We need the lower case of a 450 W cabinet supply: it mounts and earths the unit, carries the board and cools four power devices. From the front left lower corner (x right, y back, z up):

- Envelope 140 x 250 x 40; mass 0.35 kg at most; front open, no finger gaps elsewhere.
- Cabinet screws, M4: base x 37/87, y 33.5/183.5; both sides y 27/187, z 12.
- Board underside z 4.5, on 4.2 press-in posts at (91,24) (44,23) (10,23) (77,96) (21.5,135) (9,215) (115,215). Screwdrivers push 80 N on any of nine terminals, 9.5 apart from (34,8) to (110,8).
- Device pairs: seats at x 3, y 77 and at y 222, x 46; z 17.5; one M3 clamp screw each. Their lead holes start 2.35 off the seat and need 3 to the wall.
- Lid, 120.7 wide, between the sides: M3 screws y 39/201, z 27.7.
- Selector inside right wall: y 136, z 13.1.

100,000 a year.

Floor, sides and rear are one progressive-die pressing in 1.52 mm aluminium 5052-H32, which spreads the devices' heat. It takes about 70 cm³, or 0.19 kg; in steel, 70 x 7.85 = 550 g would break the mass limit. Bends have an inner radius of one thickness, with reliefs at the rear corners.

Against a flat wall, the lead holes would be 2.35 mm from it. Two 38 x 18 pads pressed 1.5 inward raise that to over 3.3 and set the clamp screws' heads back from the outside.

Flat sheet would hold two turns of M4. Drawn collars make the threads 2.82 deep, or four turns.

A tongue 6.4 wide, bent up from a notch in the floor, meets the board under the terminal at x 91. If it takes all 80 N at a lever of 3.65, its root sees 80 x 3.65 / 2.46 = 119 MPa; the alloy yields near 190.

One tongue is not enough: the terminal at x 34 is 56.5 from it, and there the board overhangs its posts by 15 with nothing else beneath. So a second notch and tongue of the same size are at x 43.5, and no terminal is over 20 from a tongue. A push at x 110 loads the nearer tongue with up to 80 x 66.5 / 47 = 113 N, or 168 MPa, still below yield.

The second tongue is earthed and stands under a 24 V terminal. The board's designer is asked to keep copper off the underside above its notch, from x 38 to 49 and back to y 11. The designer of the insulating sheet on the floor is asked for a notch to match, 11 x 11 at x 43.5.

The rear vents are 3 wide, too narrow for a finger.

CAD program (CadQuery, mm):

```python
"""Chassis."""

import cadquery as cq
from math import cos, radians, sin

SIDES = (-1, 1)
M4 = 4
M3_CLEAR = 3.4
M3_SINK = 5.6
WIDTH, LENGTH, HEIGHT, WALL = 124, 225, 35, 1.52
CORNER_R, FRONT_CORNER_R, RELIEF, CORNER_GAP, COLLAR_H = 0.8, 2, 5, 0.3, 1.3
NOTCH_XS, NOTCH_W, NOTCH_DEPTH = (43.5, 90.5), 11, 11
SIDE_MOUNT_YS, SIDE_MOUNT_Z = (27, 187), 12
WALL_SLOT, WALL_SLOT_OFFSET, WALL_SLOT_Z = (2.6, 6.6, 0.4), 6.5, 15.6
FLOOR_MOUNTS = [(WIDTH / 2 + s * 25, y) for s in SIDES for y in (33.5, 183.5)]  # M4 on 150 x 50
REAR_VENT, REAR_VENT_XS = (18, 3), range(78, 115, 6)
SELECTOR_WINDOW = (14, 8, 1)  # in the right wall
BOSS, BOSS_H, BOSS_Z, LEFT_BOSS_Y = (38, 18, 1.5), 1.5, 17.5, 77
REAR_BOSS_X = 46
LID_SCREW_YS, LID_SCREW_Z = (39, 201), 27.7
BOARD_Z = 4.5
BOARD_T = 1.6
BOARD_TOP = BOARD_Z + BOARD_T
POSTS = [(91, 24), (44, 23), (10, 23), (77, 96), (21.5, 135), (9, 215), (115, 215)]  # the first is the earth
POST_D = 4.2
REST_W, REST_Y, REST_ANGLE = 6.4, 9, 85  # tongue bent up in each of the floor's notches, against the screwdriver's push
REST_LEG = (BOARD_Z - WALL * (2 - cos(radians(REST_ANGLE)))) / sin(radians(REST_ANGLE))
SELECTOR = (12, 22, 14)
LEFT = cq.Location(cq.Plane((0, 0, 0), (0, 1, 0), (1, 0, 0)))
RIGHT = cq.Location(cq.Plane((WIDTH, 0, 0), (0, -1, 0), (-1, 0, 0)))
REAR = cq.Location(cq.Plane((0, LENGTH, 0), (1, 0, 0), (0, -1, 0)))
BOSSES = [LEFT * cq.Location((LEFT_BOSS_Y, BOSS_Z, 0)), REAR * cq.Location((REAR_BOSS_X, BOSS_Z, 0))]
SELECTOR_Y, SELECTOR_Z = 136, BOARD_TOP + SELECTOR[2] / 2


def on_side_walls(ys, z):
    return [wall * cq.Location((s * y, z, 0)) for wall, s in ((LEFT, 1), (RIGHT, -1)) for y in ys]


def place(tool, locations):
    """Copies of a tool, one at each location."""
    return cq.Workplane().pushPoints(locations).eachpoint(lambda loc: tool.val().moved(loc))


def rounded(width, height, radius):
    return cq.Sketch().rect(width, height).vertices().fillet(radius)


def is_corner(edge):
    """The edges across the sheet's thickness at the corners of its outline, but for the walls' front corners."""
    center = edge.Center()
    at_front_top = center.y < LENGTH / 2 and center.z > HEIGHT / 2
    return edge.geomType() == "LINE" and abs(edge.Length() - WALL) < 0.001 and not at_front_top


def rest_point(radius, leg=0):
    """Point on the rest past its bend, at a radius from the bend's centre."""
    a = radians(REST_ANGLE)
    return REST_Y - radius * sin(a) - leg * cos(a), 2 * WALL - radius * cos(a) + leg * sin(a)


# floor and side walls
inside = (
    cq.Workplane(origin=(WALL, 0, WALL))
    .box(WIDTH - 2 * WALL, LENGTH, HEIGHT, centered=False)
    .edges("|Y and <Z").fillet(WALL)
)
chassis = (
    cq.Workplane()
    .box(WIDTH, LENGTH, HEIGHT, centered=False)
    .edges("|Y and <Z").fillet(2 * WALL)
    .cut(inside)
)
chassis = chassis.cut(
    cq.Workplane(origin=(2 * WALL, LENGTH - RELIEF, 0)).box(WIDTH - 4 * WALL, RELIEF, WALL, centered=False)
)

# rear bend, between two reliefs
rear_bend = (
    cq.Workplane("YZ", origin=(RELIEF, LENGTH, 0))
    .moveTo(-RELIEF, 0)
    .lineTo(-2 * WALL, 0)
    .tangentArcPoint((2 * WALL, 2 * WALL))
    .lineTo(0, RELIEF)
    .lineTo(-WALL, RELIEF)
    .lineTo(-WALL, 2 * WALL)
    .tangentArcPoint((-WALL, -WALL))
    .lineTo(-RELIEF, WALL)
    .close()
    .extrude(WIDTH - 2 * RELIEF)
)
rear_wall = cq.Workplane(origin=(WALL + CORNER_GAP, LENGTH - WALL, RELIEF)).box(
    WIDTH - 2 * (WALL + CORNER_GAP), WALL, HEIGHT - RELIEF, centered=False
)
chassis = chassis.union(rear_bend).union(rear_wall)

notches = [cq.Location((x, 0, 0)) for x in NOTCH_XS]
notch = cq.Workplane().box(NOTCH_W, 2 * NOTCH_DEPTH, WALL, centered=(True, True, False))
chassis = chassis.cut(place(notch, notches))

# rests for the board, one in each notch
rest = (
    cq.Workplane("YZ")
    .moveTo(NOTCH_DEPTH, 0)
    .lineTo(REST_Y, 0)
    .tangentArcPoint(rest_point(2 * WALL), relative=False)
    .lineTo(*rest_point(2 * WALL, REST_LEG))
    .lineTo(*rest_point(WALL, REST_LEG))
    .lineTo(*rest_point(WALL))
    .tangentArcPoint((REST_Y, WALL), relative=False)
    .lineTo(NOTCH_DEPTH, WALL)
    .close()
    .extrude(REST_W / 2, both=True)
)
chassis = chassis.union(place(rest, notches))

chassis = chassis.edges(">Z and <Y").fillet(FRONT_CORNER_R)
chassis = chassis.edges().filter(is_corner).fillet(CORNER_R)

# bosses for the power devices
boss = (
    cq.Workplane()
    .placeSketch(rounded(BOSS[0] + 2 * BOSS_H, BOSS[1] + 2 * BOSS_H, BOSS[2] + BOSS_H))
    .extrude(BOSS_H, taper=45)
)
chassis = chassis.union(place(boss, [loc * cq.Location((0, 0, WALL)) for loc in BOSSES]))
chassis = chassis.cut(place(boss, BOSSES))

wall_slot = cq.Workplane().placeSketch(rounded(*WALL_SLOT)).extrude(WALL)
wall_slot_ys = [y + s * WALL_SLOT_OFFSET for y in SIDE_MOUNT_YS for s in SIDES]
chassis = chassis.cut(place(wall_slot, on_side_walls(wall_slot_ys, WALL_SLOT_Z)))

selector_window = cq.Workplane().placeSketch(rounded(*SELECTOR_WINDOW)).extrude(WALL)
chassis = chassis.cut(place(selector_window, [RIGHT * cq.Location((-SELECTOR_Y, SELECTOR_Z, 0))]))

chassis = chassis.cut(
    cq.Workplane("XZ", origin=(0, LENGTH, 0))
    .pushPoints([(x, BOSS_Z) for x in REAR_VENT_XS])
    .slot2D(*REAR_VENT, 90)
    .extrude(WALL)
)
chassis = chassis.cut(cq.Workplane().pushPoints(POSTS).circle(POST_D / 2).extrude(WALL))

# M4 for the host's screws
mounts = [cq.Location((x, y, 0)) for x, y in FLOOR_MOUNTS] + on_side_walls(SIDE_MOUNT_YS, SIDE_MOUNT_Z)
collar = cq.Workplane().circle((M4 + WALL) / 2).extrude(WALL + COLLAR_H)
thread = cq.Workplane().circle(M4 / 2).extrude(WALL + COLLAR_H)
chassis = chassis.union(place(collar, mounts)).cut(place(thread, mounts))

countersink = (
    cq.Workplane("XZ")
    .polyline([
        (0, 0),
        (M3_SINK / 2, 0),
        (M3_CLEAR / 2, (M3_SINK - M3_CLEAR) / 2),
        (M3_CLEAR / 2, WALL),
        (0, WALL),
    ])
    .close()
    .revolve(360, (0, 0, 0), (0, 1, 0))
)
screws = on_side_walls(LID_SCREW_YS, LID_SCREW_Z) + [loc * cq.Location((0, 0, BOSS_H)) for loc in BOSSES]
chassis = chassis.cut(place(countersink, screws))

result = chassis
```
